Each rotor of a toy quadcopter needs a guard that touches a wall before the blades do; with four on each craft, that makes 400,000 a year. Heights are from the floor, and places are from the rotor's axis, x pointing outward. The propeller is 60 mm in radius. Its blades stay above 38.5 mm near the hub and above 43 mm at radius 50. The guard is carried by a domed pod, 11.2 mm in radius at its rim and 29.4 mm high, with a seat 0.85 mm deep from 22.5 mm upward, over 156 degrees of its outer side. Three 3.5 mm bosses stand there: two at x 7.1, y ±7.8, 25.9 mm high with 1.6 mm holes, and one at x 8.8, 26.9 mm high, cored for a 1.4 x 4 mm screw. The craft weighs 63 g and flies indoors at 2 m/s. The guard must stay within 85 mm of the axis, be replaceable, and weigh as little as possible.

The guard has to be light, yet reach past a 60 mm blade from a small pod. Polypropylene suits it, because it bends in a crash before it cracks, and one moulding makes the whole piece.

A collar 0.8 mm thick fills the seat, flush with the pod. Two 1.5 mm pegs enter the outer bosses and stop it turning, so one screw is enough.

Two struts leave low, pass under the blades, and climb to a bow at radius 75.1. The bow is 4.5 mm wide and 3 mm high, and hollow from below. Its outer edge leads the blade tip by 17 mm. A curved bridge ties the struts together.

The struts are only 1.3 mm thick along their middle, with stubs of 2.1 mm at the root. That saves mass and sets the limit: 3 N down on the bow gives 3 × 61.6 / 7.2 mm³ = 26 MPa where the stubs end, close to what the material stands. Crash tests must show whether this is enough.

The model, in CadQuery:

```python
"""Guard."""

import math
import cadquery as cq

ROTOR_XY = 72
ROTOR_R = ROTOR_XY * math.sqrt(2)
SEAM = 21.5
DRAFT = 1
PLAY = 0.1
RIB_START = 7
POD_R, POD_FLAT_R, POD_TOP, POD_BOTTOM = 11.2, 5.7, 29.4, 13.2
ARM_ROWS = [
    (42, 6.3, 8.0, 1.2, 27.9, 90, 1.6, 15.5, 90),
    (50, 5.9, 7.1, 1.0, 27.5, 90, 1.5, 16.1, 90),
    (60, 5.7, 6.4, 1.0, 27.1, 90, 1.5, 16.5, 90),
    (70, 5.6, 6.0, 1.0, 26.9, 90, 1.5, 16.6, 90),
    (78, 5.6, 5.8, 1.0, 26.9, 90, 1.5, 16.6, 90),
    (84, 6.1, 6.2, 1.3, 27.4, 87, 1.7, 16.1, 88),
    (89, 7.3, 7.4, 2.3, 28.3, 77, 2.4, 15.1, 81),
    (94, 9.3, 9.3, 4.0, 29.1, 63, 4.0, 13.9, 72),
    (98, 10.7, 10.7, 5.3, POD_TOP, 54, 5.3, 13.3, 66),
    (ROTOR_R, POD_R, POD_R, POD_FLAT_R, POD_TOP, 52, POD_FLAT_R, POD_BOTTOM, 64),
]
CLEAR_D = 1.5
SINK_D = 3
COLLAR_Z, COLLAR_T, COLLAR_ARC = 22.5, 0.8, 156
EAR_AT, EAR_D, EAR_TOP, EAR_BLEND = (7.1, 7.8), 3.5, 25.9, 1.5
PEG_D, PEG_L = 1.5, 3
GUARD_SCREW_R, GUARD_PAD_Z, GUARD_BOSS_TOP = 8.8, 26.9, 28.9
STRUT_T = 1.3
STRUT_ROOT_R, STRUT_ROOT_T = 13.5, 2.1  # a thicker stub next to the ear
STRUT_FLARE = [(8, 1.6), (22, STRUT_T), (50, STRUT_T), (62, 1.45), (69.8, 1.9)]  # r and thickness
STRUT_ROWS = [(8, 7.7, 22.7, 26.4), (20, 7.1, 22.5, 26.7), (32, 6.3, 23.3, 27.5), (42, 5.5, 25.1, 29.2), (50, 4.7, 27.5, 31.4), (56, 4.2, 30.5, 34.4), (60, 4.3, 33.8, 37.8),
              (63, 5.3, 37.2, 41), (66, 7.1, 40.3, 43.5), (68, 8.8, 41.4, 44.2), (69.8, 10.7, 41.8, 44.3)]
BRIDGE_ENDS_R, BRIDGE_R = 35.3, 39.9
BOW_R, BOW_W, BOW_H, BOW_TOP, BOW_ARC = 75.1, 4.5, 3, 44.5, 48.4
GUSSET_OUT = [(68, 9.7), (69.6, 12), (70.6, 15.3), (70.6, 19.5)]
GUSSET_IN = [(72.9, 6.8), (72.3, 8.9), (70.7, 9.7), (68.9, 8.5)]


def smooth(rows, x):
    """The row at x, on curves that pass through the given rows and never overshoot them."""
    rates = [[(v - u) / (b[0] - a[0]) for u, v in zip(a, b)] for a, b in zip(rows, rows[1:])]
    slopes = [rates[0], *([2 * p * q / (p + q) if p * q > 0 else 0 for p, q in zip(a, b)] for a, b in zip(rates, rates[1:])), rates[-1]]
    k = max([0] + [i for i in range(len(rows) - 1) if rows[i][0] <= x])
    h = rows[k + 1][0] - rows[k][0]
    t = (x - rows[k][0]) / h
    return [(1 + 2 * t) * (1 - t) ** 2 * a + t * (1 - t) ** 2 * h * p + t * t * (3 - 2 * t) * b + t * t * (t - 1) * h * q
            for a, b, p, q in zip(rows[k], rows[k + 1], slopes[k], slopes[k + 1])]


def steps(first, last, count):
    return [first + (last - first) * k / (count - 1) for k in range(count)]


def rib(run, rise, arc, inward=0.0):
    """Seven points (out from the crown, up from the seam) of a rib, or of the same rib lying deeper in the wall."""
    first, last = math.radians(RIB_START), math.radians(arc)
    a, b = run / (math.cos(first) - math.cos(last)), rise / (math.sin(last) - math.sin(first))
    a_in, b_in = a - inward, b - inward
    first_in = math.asin(b * math.sin(first) / b_in)
    last_in = math.asin(min(1, (b * math.sin(last) - inward) / b_in))
    return [(a_in * math.cos(t) - a * math.cos(last), b_in * math.sin(t) - b * math.sin(first)) for t in steps(first_in, last_in, 7)]


def post(d, z0, z1, draft=DRAFT):
    """A round boss or pin that is d across at z0 and narrows toward z1."""
    height = abs(z1 - z0)
    less = height * math.tan(math.radians(draft))
    foot, way = cq.Vector(0, 0, z0), cq.Vector(0, 0, math.copysign(1, z1 - z0))
    if draft:
        solid = cq.Solid.makeCone(d / 2, d / 2 - less, height, foot, way)
    else:
        solid = cq.Solid.makeCylinder(d / 2, height, foot, way)
    return cq.Workplane(obj=solid)


EARS = [EAR_AT, (EAR_AT[0], -EAR_AT[1])]


def dome(inset):
    """The round end of a pod as a solid of revolution, lying inset under the skin."""
    line = [(POD_FLAT_R + u, SEAM + v) for u, v in rib(POD_R - POD_FLAT_R, POD_TOP - SEAM, ARM_ROWS[-1][5], inset)]
    return (
        cq.Workplane(cq.Plane(origin=(0, 0, 0), xDir=(-1, 0, 0), normal=(0, 1, 0)))
        .moveTo(*line[0])
        .spline(line[1:], includeCurrent=True)
        .lineTo(0, line[-1][1])
        .lineTo(0, SEAM - 1)
        .lineTo(line[0][0], SEAM - 1)
        .close()
        .revolve(360, (0, 0, 0), (0, 1, 0))
    )


def collar_zone():
    """The sector of a pod that the guard's collar takes up."""
    return (
        cq.Workplane("XZ")
        .moveTo(POD_FLAT_R + 0.2, COLLAR_Z)
        .rect(POD_R, POD_TOP - SEAM + 3, centered=False)
        .revolve(COLLAR_ARC, (0, 0, 0), (0, 1, 0))
        .rotate((0, 0, 0), (0, 0, 1), -COLLAR_ARC / 2)
    )


def band(spot, across, low, high):
    """A strut's upright section, thinner at the top for draft."""
    foot, head = across * (STRUT_T / 2 + 0.03), across * (STRUT_T / 2 - 0.05)
    low, high = cq.Vector(0, 0, low), cq.Vector(0, 0, high)
    return cq.Wire.makePolygon([spot - foot + low, spot + foot + low, spot + head + high, spot - head + high], close=True)


def strut():
    sections = []
    for r in steps(STRUT_ROWS[0][0], STRUT_ROWS[-1][0], 32):
        _, w, low, high = smooth(STRUT_ROWS, r)
        slant = math.hypot(1, smooth(STRUT_ROWS, r + 0.5)[1] - smooth(STRUT_ROWS, r - 0.5)[1])
        sections.append(band(cq.Vector(r, w, 0), cq.Vector(0, slant * smooth(STRUT_FLARE, r)[1] / STRUT_T, 0), low, high))
    return cq.Workplane(obj=cq.Solid.makeLoft(sections))


def strut_root():
    sections = []
    for r in (STRUT_ROWS[0][0], STRUT_ROOT_R):
        _, w, low, high = smooth(STRUT_ROWS, r)
        sections.append(band(cq.Vector(r, w, 0), cq.Vector(0, STRUT_ROOT_T / STRUT_T, 0), low - 0.1, high + 0.1))
    return cq.Workplane(obj=cq.Solid.makeLoft(sections, True))


def bridge():
    w = smooth(STRUT_ROWS, BRIDGE_ENDS_R)[1]
    arc = cq.Edge.makeThreePointArc(cq.Vector(BRIDGE_ENDS_R, -w, 0), cq.Vector(BRIDGE_R, 0, 0), cq.Vector(BRIDGE_ENDS_R, w, 0))
    sections = []
    for s in steps(0, 1, 11):
        spot = arc.positionAt(s)
        *_, low, high = smooth(STRUT_ROWS, spot.x)
        sections.append(band(spot, arc.tangentAt(s).cross(cq.Vector(0, 0, 0.9)), low + 0.2, high - 0.2))
    return cq.Workplane(obj=cq.Solid.makeLoft(sections))


def bow_plan(less=0.0):
    """The bow's outline, an arc-shaped slot, drawn at the foot of the bow."""
    r = BOW_W / 2 - less
    inner, outer = BOW_R - r, BOW_R + r
    c, s = math.cos(math.radians(BOW_ARC / 2)), math.sin(math.radians(BOW_ARC / 2))
    tip_x, tip_y = BOW_R * c - r * s, BOW_R * s + r * c
    return (
        cq.Workplane("XY", origin=(0, 0, BOW_TOP - BOW_H))
        .moveTo(outer * c, -outer * s)
        .threePointArc((outer, 0), (outer * c, outer * s))
        .threePointArc((tip_x, tip_y), (inner * c, inner * s))
        .threePointArc((inner, 0), (inner * c, -inner * s))
        .threePointArc((tip_x, -tip_y), (outer * c, -outer * s))
        .close()
    )


def is_ear_joint(edge):
    """Whether an edge is part of the curve where an ear meets the skin, above the collar's rim."""
    c = edge.Center()
    return edge.geomType() != "CIRCLE" and c.x > 1 and c.z > COLLAR_Z and math.hypot(c.x, c.y) < POD_R


def eared_collar():
    """The guard's collar, still solid, with its two ears blended into it."""
    ear = post(EAR_D + PLAY + 2 * COLLAR_T + 0.03, COLLAR_Z - 1, EAR_TOP + COLLAR_T + PLAY).faces(">Z").edges().fillet(1)
    part = dome(0)
    for x, y in EARS:
        part = part.union(ear.translate((x, y, 0)))
    return part.edges().filter(is_ear_joint).fillet(EAR_BLEND).intersect(collar_zone())


collar, pod, rail, tie = eared_collar(), dome(COLLAR_T), strut().union(strut_root()), bridge()
bow, channel = bow_plan().extrude(BOW_H), bow_plan(COLLAR_T).extrude(BOW_H - COLLAR_T)
gusset = (
    cq.Workplane("XY", origin=(0, 0, BOW_TOP - BOW_H))
    .moveTo(*GUSSET_OUT[0])
    .spline(GUSSET_OUT[1:], includeCurrent=True)
    .lineTo(GUSSET_OUT[-1][0] + 1, GUSSET_OUT[-1][1])
    .lineTo(GUSSET_IN[0][0] + 1, GUSSET_IN[0][1])
    .lineTo(*GUSSET_IN[0])
    .spline(GUSSET_IN[1:], includeCurrent=True)
    .close()
    .extrude(BOW_H)
)
bumper = bow.faces(">Z").edges().fillet(0.6).union(gusset).union(gusset.mirror("XZ")).cut(channel)

guard = collar.union(rail).union(rail.mirror("XZ")).union(tie).union(bumper)
screw_at = (GUARD_SCREW_R, 0, 0)
guard = guard.union(post(EAR_D + PLAY + 2 * COLLAR_T - 0.2, COLLAR_Z, GUARD_BOSS_TOP, 2).translate(screw_at)).cut(pod)
for x, y in EARS:
    guard = guard.cut(post(EAR_D + PLAY, COLLAR_Z, EAR_TOP + PLAY).translate((x, y, 0)))
    guard = guard.union(post(PEG_D, EAR_TOP + PLAY, EAR_TOP - PEG_L).translate((x, y, 0)))
guard = (
    guard.cut(post(EAR_D + PLAY, COLLAR_Z, GUARD_PAD_Z).translate(screw_at))
    .cut(post(CLEAR_D, GUARD_PAD_Z, GUARD_BOSS_TOP, 0).translate(screw_at))
    .cut(post(SINK_D, GUARD_PAD_Z + COLLAR_T, POD_TOP + 1, 0).translate(screw_at))
)

result = guard
```
